In each motor of a cargo drone, one fixed part carries the stator outside and the shaft's two bearings inside; 800 are needed a year. It stands on a flat plate, the datum, with six M5 screws from below on a 55 mm circle that reach 12 mm in, and it holds 6004 bearings (20 x 42 x 12 mm) from 4 to 16 and from 30 to 42 mm up, and a stator of 68 mm bore from 10 to 40 mm, which has a hole for a 4 mm dowel at a radius of 38.5 mm, and windings that hang down to 5 mm from 88 mm across outward. The rotor pulls up on the upper bearing with 505 N, each bearing presses sideways with up to 1.8 kN and the stator turns against the hub with up to 38 N m, while the lower bearing's outer ring must be free to slide, and the spinning bell passes 47 mm above the plate.

Both bearings have to run true with the stator, so bore and outer seat are turned on one piece of 6061. The bore is 42.02 mm from the bottom up to a lip of 37 mm, 2.5 mm thick. The upper bearing pulls against that lip, and the lower one slides on a preload spring. Sideways, 1.8 kN on 42 x 12 mm is 3.6 MPa.

Outside, the seat is 67.98 mm, and the stator is glued on with retaining compound; the 0.02 mm of play puts it at most 0.01 mm off centre. A press fit would do without glue, but 0.04 mm of press squeezes the hub with about 12 MPa and closes the bore under the stator by about 0.02 mm, all the play that a 42 mm bearing has there. The lower bearing reaches 6 mm into that stretch and could stick. The stator rests on an 86 mm collar, 5 mm thick. The dowel sits in the collar: 38 N m at 38.5 mm is 987 N, or 49 MPa on 4 x 5 mm, even if the glue gave nothing.

The M5 threads are 14 mm deep. Above them, and in six places between, 8 mm holes take out weight and leave 2.5 mm of wall to both seats. The top ends at 44.5 mm, 2.5 mm under the bell.

The model, in build123d:

```python
"""Stator hub. The top of the plate, from which the brief measures heights, is at z = 44."""

from math import acos, cos, radians, sin, tan
from build123d import *

PLATE_Z = 34
PLATE_T = 10
PLATE_W = 68
BEARING_D = 42
BEARING_W = 12
BEARING_Z = (48, 74)
HUB_Z, HUB_TOP, HUB_D, HUB_COLLAR, HUB_COLLAR_T, HUB_LIP, HUB_PCD, HUB_LIGHTENING = PLATE_Z + PLATE_T, 88.5, 68, 86, 5, 37, 55, 8
HUB_WELL, DRILL_POINT = 24, 118  # depth of the lightening holes over the motor screws
DOWEL_AT = (0, -38.5)
DOWEL_D = 4
STATOR_Z = 54
DRAFT = 1


def turned(point, angle):
    a = radians(angle)
    return point[0] * cos(a) - point[1] * sin(a), point[0] * sin(a) + point[1] * cos(a)


def about(corners):
    """Each corner (x, y, radius) with the unit vectors toward its two neighbours."""
    points = [Vector(c[0], c[1]) for c in corners]
    return [(p, (points[k - 1] - p).normalized(), (points[(k + 1) % len(points)] - p).normalized(), c[2] if len(c) > 2 else 0) for k, (p, c) in enumerate(zip(points, corners))]


def outline(corners):
    """A face with straight sides and rounded corners."""
    ends, edges = [], []
    for p, back, on, r in about(corners):
        half = acos(back.dot(on)) / 2
        ends.append((p + back * (r / tan(half)), p + (back + on).normalized() * (r / sin(half) - r), p + on * (r / tan(half))) if r else (p, p, p))
    for (a, middle, b), following in zip(ends, ends[1:] + ends[:1]):
        edges += [Edge.make_three_point_arc(a, middle, b)] if a != b else []
        edges += [Edge.make_line(b, following[0])] if b != following[0] else []
    face = Face(Wire(edges))
    return face if face.normal_at().Z > 0 else -face


def peg(at, d0, z0, z1, angle=DRAFT):
    """A round boss or core pin, d0 across at z0 and narrowing toward z1."""
    return Solid.make_cone(d0 / 2, d0 / 2 - abs(z1 - z0) * tan(radians(angle)), abs(z1 - z0), Plane((*at, z0), z_dir=(0, 0, z1 - z0)))


def bore(at, along, d, depth):
    """Takes a round hole out of the part in hand."""
    add(Solid.make_cylinder(d / 2, depth, Plane(at, z_dir=along)), mode=Mode.SUBTRACT)


def lathe(*profile):
    """Revolves a profile of (diameter, z) about z into the part in hand."""
    revolve(Plane.XZ * outline([(p[0] / 2, *p[1:]) for p in profile]), Axis.Z)


def on_circle(pcd, count, start=0):
    return [turned((pcd / 2, 0), start + k * 360 / count) for k in range(count)]


# the stator is glued on its seat: a press would close the bore on the lower bearing, which must slide
seat, lip, collar, housing = HUB_D - 0.02, BEARING_Z[1] + BEARING_W, STATOR_Z - HUB_COLLAR_T, BEARING_D + 0.02
with BuildPart() as part:
    lathe((BEARING_D + 1, HUB_Z), (PLATE_W, HUB_Z), (PLATE_W, collar), (HUB_COLLAR, collar), (HUB_COLLAR, STATOR_Z), (seat, STATOR_Z), (seat, HUB_TOP - 1), (seat - 2, HUB_TOP), (HUB_LIP, HUB_TOP),
          (HUB_LIP, lip), (housing, lip), (housing, HUB_Z + 0.5))
    bore((*DOWEL_AT, collar), (0, 0, 1), DOWEL_D - 0.02, HUB_COLLAR_T)
    for at in on_circle(HUB_PCD, 6):
        bore((*at, HUB_Z), (0, 0, 1), 5, 14)
        bore((*at, HUB_Z), (0, 0, 1), 4.2, HUB_TOP)
        bore((*at, HUB_TOP), (0, 0, -1), HUB_LIGHTENING, HUB_WELL)
        add(peg(at, HUB_LIGHTENING, HUB_TOP - HUB_WELL, HUB_TOP - HUB_WELL - 2, DRILL_POINT / 2), mode=Mode.SUBTRACT)
    for at in on_circle(HUB_PCD, 6, 30):
        bore((*at, HUB_Z), (0, 0, 1), HUB_LIGHTENING, HUB_TOP)

result = part.part
```
